- Keeps the head of a live screw off earthed sheet metal under a welding wire feeder. Four per robot, 1600 a year.
- Datum: the underside of a steel tray and the axis of an 11 mm hole in it.
- An insulating neck, 10.7 in diameter, comes down through the hole and stands out 5.7.
- An M6 socket screw is driven from below, with a head 10 × 6 and a steel washer 18 × 1.6. At 2.5 N m it clamps feeder, tray and this piece together.
- Below lies an earthed steel channel: floor 20 under the tray, wall 12 from the axis, inside bend R5. The tray can shift 0.5 toward that wall.
- Metal dust settles here, so the open surface path from screw to tray or channel must be long: 25 at least.

A plain washer would insulate, but dust would soon bridge its edge. A cup with the screw's head sunk in it makes the path longer in the same space.

The floor is 6 thick and fits round the neck. Washer and head end at 6 + 1.6 + 6 = 13.6, and the wall goes on to 17. Toward the tray, dust must then bridge the inside of the wall, its rim and the whole outside, more than 25 in all. Toward the channel's earthed wall an open cup would miss the 25 by nearly 14: with the tray shifted, dust would bridge only 11.1 of surface and, at the bend, a gap of 0.3, 11.4 in all. So once the screw is tight, and before the tray goes on the channel, each cup is filled to its rim with non-sag neutral-cure silicone. That lies 3.4 over the head and leaves no live metal open to the dust. Silicone grips clean steel but hardly acetal, so head and washer are wiped free of oil first. Whoever takes the feeder off its tray must cut the silicone out, and fill the cups afresh afterwards. The head stays 6.4 from the channel's floor: 3.4 of silicone and 3 of air.

The outside is 22, so with the tray shifted the cup still misses the channel's wall by 0.5, and its chamfer clears the bend. The bore of 18.4 takes the washer and leaves a wall of 1.8.

Acetal insulates, turns cleanly from rod and bears the clamping: about 2.1 kN on the 159 mm² under the washer is 13 MPa. It is drilled, bored and turned on the rod's end, then parted off.

CAD program (FreeCAD, mm):

```python
"""Insulating cup."""

import FreeCAD as App
import Part
from FreeCAD import Vector

LEAD = 0.6  # lead-in chamfer of seats and spigots


def turned(*profile):
    """Revolves a profile of (radius, z) corners about the z axis."""
    points = [Vector(r, 0, z) for r, z in profile]
    face = Part.Face(Part.makePolygon(points + points[:1]))
    return face.revolve(Vector(0, 0, 0), Vector(0, 0, 1), 360)


def shaft_end(d, z, toward):
    """Two profile corners: the chamfered end of a diameter that lies toward +z or -z of z, from the face to the flank."""
    return [(d / 2 - LEAD, z), (d / 2, z + toward * LEAD)]


TRAY_FEET_D = 11
CUP_D, CUP_BORE, CUP_FLOOR, CUP_L = 22, 18.4, 6, 17
CUP_PROFILE = [
    (TRAY_FEET_D / 2, 0),
    (CUP_D / 2, 0),
    *shaft_end(CUP_D, CUP_L, -1)[::-1],
    (CUP_BORE / 2 + LEAD, CUP_L),
    (CUP_BORE / 2, CUP_L - LEAD),
    (CUP_BORE / 2, CUP_FLOOR),
    (TRAY_FEET_D / 2, CUP_FLOOR),
]


def make_insulating_cup():
    """z = 0 lies on the tray's underside, and z runs down from it. The live screw's head and washer lie in the cup: 25 of open surface part them from the tray, but only 11 and a narrow gap from the channel's wall, so the cup is filled with silicone."""
    return turned(*CUP_PROFILE)


result = make_insulating_cup()
Part.show(result)
```
